- Joins the platform of a small scissor lift to the tops of its bars, one rail on each side; 120 a year.
- Datum: the fixed pivot's axis; x along the rail, z up.
- Pivot: a 12 mm pin in a flanged bush, 14.04 outside and 9 long.
- Roller on the other bar's end: 24 across, 6 wide, centre at z 0. It travels from x 314 (lift up) to x 407 (lift down), and must be held from above and below.
- The platform's underside lies on the rail at z 20, with M5 screws from above at x 35, 205 and 285.
- With the load at one end, a roller pushes up with 0.25 kN anywhere on its way.

The roller runs straight on the metal, so I want a hard alloy: 7075 plate, 9.53 thick, milled and anodised. That thickness holds the 9 mm bush and the 6 mm roller.

The rail is 40 high and runs from x −18 to 426. Its slot is 24.2 wide, 0.2 over the roller, and goes 5 mm past the upper end of travel and 1.5 past the lower. It leaves 7.9 mm above and below. Taken as a bar held at both ends, the strip over the slot sees about 250 x 99 / 8 = 3,100 N mm, or 31 MPa, and the platform backs it as well.

The pivot hole is reamed to 14, so the bush presses in with 0.04. Three M5 threads go down from the top edge. The last, at x 285, stays 9 mm short of the slot, which starts at 297.

The part in CadQuery (millimetres):

```python
"""Platform rail. Here the fixed pivot's axis is at x -225, y 0; y points up, and z runs through the thickness."""

import math
import cadquery as cq

SIDE_T = 9.53
SIDE_X = (-243, 201)
BAR = 410
PIVOT = (-225, 135)
FOLDED = 7
RAISED = 40
SEAT_D = 14
ROLLER = (12, 24, 6)
RAIL_H = 20
PITCH = 0.8  # M5
TAP_DRILL = 4.2
DRILL_POINT = math.tan(math.radians(20))  # of a 140 degree drill


def tapped(thread, engaged):
    """The room that one tapped hole takes, down along -Y from the origin."""
    r = thread / 2
    pilot = TAP_DRILL / 2
    depth = engaged + 2 * PITCH
    bottom = -depth - 2 * PITCH
    return (
        cq.Workplane("XY")
        .polyline([
            (0, bottom - pilot * DRILL_POINT),
            (pilot, bottom),
            (pilot, -depth),
            (r, -depth),
            (r, 0),
            (0, 0),
        ])
        .close()
        .revolve(360, (0, 0), (0, 1))
    )


def slider_x(angle):
    return PIVOT[0] + BAR * math.cos(math.radians(angle))


TRACK = (slider_x(RAISED) - 5, slider_x(FOLDED) + 1.5, ROLLER[1] + 0.2)  # the slot's end centres, with room past both ends of the roller's travel, and its width

RAIL_SCREWS_X = (-190, -20, 60)

# Reamed seat through the plate, with a lead-in on both sides
plate = (
    cq.Workplane("XY", origin=(sum(SIDE_X) / 2, 0, 0))
    .box(SIDE_X[1] - SIDE_X[0], 2 * RAIL_H, SIDE_T, centered=(True, True, False))
    .edges("|Z")
    .fillet(4)
    .faces(">Z")
    .workplane(origin=(PIVOT[0], 0, SIDE_T))
    .hole(SEAT_D)
    .edges(cq.selectors.RadiusNthSelector(-1))
    .chamfer(0.5)
)

roller_track = (
    cq.Workplane("XY", origin=((TRACK[0] + TRACK[1]) / 2, 0, 0))
    .slot2D(TRACK[1] - TRACK[0] + TRACK[2], TRACK[2])
    .extrude(SIDE_T)
)
plate = plate.cut(roller_track)

screw_hole = tapped(5, 11.5)
for x in RAIL_SCREWS_X:
    plate = plate.cut(screw_hole.translate((x, RAIL_H, SIDE_T / 2)))

result = plate
```
